Two of these close the sides of a robot's wrist fork, one over a belt drive and one over cables. Both sides offer at least this milled face: a round-ended band about two centres 145 mm apart, from 54.5 to 65 mm radius. It has six M4 threads. Two lie 60 mm either side of the middle; four lie 60 mm from the end centres, at 45° outward. Heights start at the sealed face. Belt pulleys stand up to 21.6 mm: one 56 mm across flanges, 72.5 mm forward of the middle, the other 45 mm across, 81 mm behind it. On the cable side the cables rise to 22 mm. The covers take knocks from fixtures and weld spatter, seal to IP54, and come off for belt and cable work, often stuck to their gasket. Their weight hangs at the arm's end. 600 a year.

One cover has to clear both the pulleys and the cables, so I make the inside 24 mm high and use the same part on both sides. It must be light yet take knocks. Cast A356 gives a 4 mm top and about 6 mm on the slopes, and sand patterns suit 600 a year.

The rim follows the fork's band and is 275 by 130 mm. Above 6 mm the sides slope in to the flat top, 28 mm high, with a 10 mm radius at its edge. Fixtures then glance off, and the pattern draws easily.

The six screw holes are counterbored down to 6 mm above the face, so M4 × 16 screws reach their threads and the heads sit mostly within the slope. Two further M4 threads in the rim take jacking screws, which push a stuck cover off its gasket. The rim is faced flat, and the piece is tumbled and painted.

CAD program (CadQuery, mm):

```python
"""Side cover."""

import math
import cadquery as cq

FORE = 1045  # J3 to the wrist centre, along the forearm
DRAFT = 1.5  # sand castings
SLOPE = math.tan(math.radians(DRAFT))
CLEAR = {3: 3.4, 4: 4.5, 5: 5.5, 6: 6.6, 8: 9, 10: 11, 12: 13.5}
COUNTERBORE = {3: 6.5, 4: 8, 5: 10, 6: 11, 8: 15}


def polar(r, angle):
    return r * math.cos(math.radians(angle)), r * math.sin(math.radians(angle))


def corners(a, b):
    return [(a, b), (-a, b), (-a, -b), (a, -b)]


FORK_R = 65
FORK_REAR = 900
COVER_H, COVER_RIM, COVER_TOP_R, COVER_IN_R, COVER_WALL = 28, 6, 45, 54, 4
COVER_HALF = (FORE - FORK_REAR) / 2
COVER_AT = corners(COVER_HALF + polar(60, 45)[0], polar(60, 45)[1]) + [(0, 60), (0, -60)]


def cover_body(rim, top, z0, z1, z2):
    """A dished body with round ends: an upright rim, a bevel and a flat top."""
    middle = rim - (z1 - z0) * SLOPE
    return (
        cq.Workplane("XY", origin=(0, 0, z0))
        .slot2D(2 * (COVER_HALF + rim), 2 * rim)
        .workplane(offset=z1 - z0)
        .slot2D(2 * (COVER_HALF + middle), 2 * middle)
        .workplane(offset=z2 - z1)
        .slot2D(2 * (COVER_HALF + top), 2 * top)
        .loft(ruled=True)
        .faces(">Z")
        .edges()
        .fillet(10)
    )


side_cover_outside = cover_body(FORK_R + 0.2, COVER_TOP_R, -2, COVER_RIM, COVER_H)
side_cover_room = cover_body(COVER_IN_R + 0.2, COVER_TOP_R - 4, -3, COVER_RIM + 3, COVER_H - COVER_WALL)

# the machined joint face
inside = cq.Workplane("XY", origin=(0, 0, -2)).box(290, 140, 2, centered=(True, True, False))

# screws and jacking threads, spot-faced from above the rim
spot_faces = cq.Workplane("XY", origin=(0, 0, COVER_RIM + 12))

result = (
    side_cover_outside.cut(side_cover_room)
    .cut(inside)
    .copyWorkplane(spot_faces)
    .pushPoints(COVER_AT)
    .cboreHole(CLEAR[4], COUNTERBORE[4], 12)
    .copyWorkplane(spot_faces)
    .pushPoints([(40, 60), (-40, -60)])
    .cboreHole(4, 7, 10)
)
```
